- Guides a lifting beam up and down by 40 and keeps it from tilting; it hangs from the beam.
- Datum: its seat under the beam, downward positive.
- The seat is flat, 58 × 64, on steel 9 thick, with a 10.1 hole in its middle, countersunk to 12.
- It slides in two plain bushes, bore 30, 16 long, 70 apart at their centres. The upper one's top is at 13.2 with the beam down and 53.2 with it up; the lower one's end at 99.2 and 139.2.
- A fixed cover lies at 143.5 with the beam down.
- Load: 319 N m of tilt, in either direction.
- Cold store, no regular greasing.
- 800 a year.

The pin must fill both bushes even at full lift, yet miss the cover when down. A length of 140 mm does both: it just passes the lower bush's end and keeps 3.5 mm from the cover.

It is 29.8 mm across, so it runs with 0.2 mm of play. The tilt bends it most at the flange: 319 N m / 2,600 mm³ = 123 MPa, with an R2 root to ease the corner. C45 takes this, and can be induction-hardened and ground where the bushes run.

The flange, 58 × 8 mm, spreads the moment over four M6 screws on a 32 mm square. Low button heads leave 1.9 mm above the upper bush and just clear the root. A 10 mm spigot finds the seat's hole, and the countersink there makes room for its R0.8 root.

Flange and pin are turned as one piece, so no joint can work loose.

CAD program (CadQuery, mm):

```python
"""Guide pin. The flange's seat is on z = 0 and the pin hangs from it."""

import cadquery as cq

CLEARANCE_HOLE = {3: 3.4, 4: 4.5, 5: 5.5, 6: 6.6, 8: 9, 10: 11, 12: 12.5, 14: 15}
LEAD_IN = 0.5
GUIDE_D = 30
GUIDE_PLAY = 0.2
GUIDE_L = 140
GUIDE_ROOT = 2
GUIDE_FLANGE = (58, 8)
GUIDE_SPIGOT = (10, 6)
GUIDE_BOLT_SQUARE = 32
GUIDE_SPIGOT_ROOT = 0.8

pin = (
    cq.Workplane("XY")
    .circle((GUIDE_D - GUIDE_PLAY) / 2)
    .extrude(-GUIDE_L)
    .union(cq.Workplane("XY").circle(GUIDE_FLANGE[0] / 2).extrude(-GUIDE_FLANGE[1]))
    .union(cq.Workplane("XY").circle(GUIDE_SPIGOT[0] / 2).extrude(GUIDE_SPIGOT[1]))
)
pin = pin.faces("<Z or >Z").edges().chamfer(2 * LEAD_IN)

for shoulder, diameter, root in (
    (-GUIDE_FLANGE[1], GUIDE_D, GUIDE_ROOT),
    (0, GUIDE_SPIGOT[0], GUIDE_SPIGOT_ROOT),
):
    reach = diameter / 2 + 1
    pin = pin.edges(
        cq.selectors.BoxSelector(
            (-reach, -reach, shoulder - 1), (reach, reach, shoulder + 1), boundingbox=True
        )
    ).fillet(root)

bolt_holes = (
    cq.Workplane("XY")
    .rect(GUIDE_BOLT_SQUARE, GUIDE_BOLT_SQUARE, forConstruction=True)
    .vertices()
    .circle(CLEARANCE_HOLE[6] / 2)
    .extrude(-GUIDE_FLANGE[1])
)

result = pin.cut(bolt_holes)
```
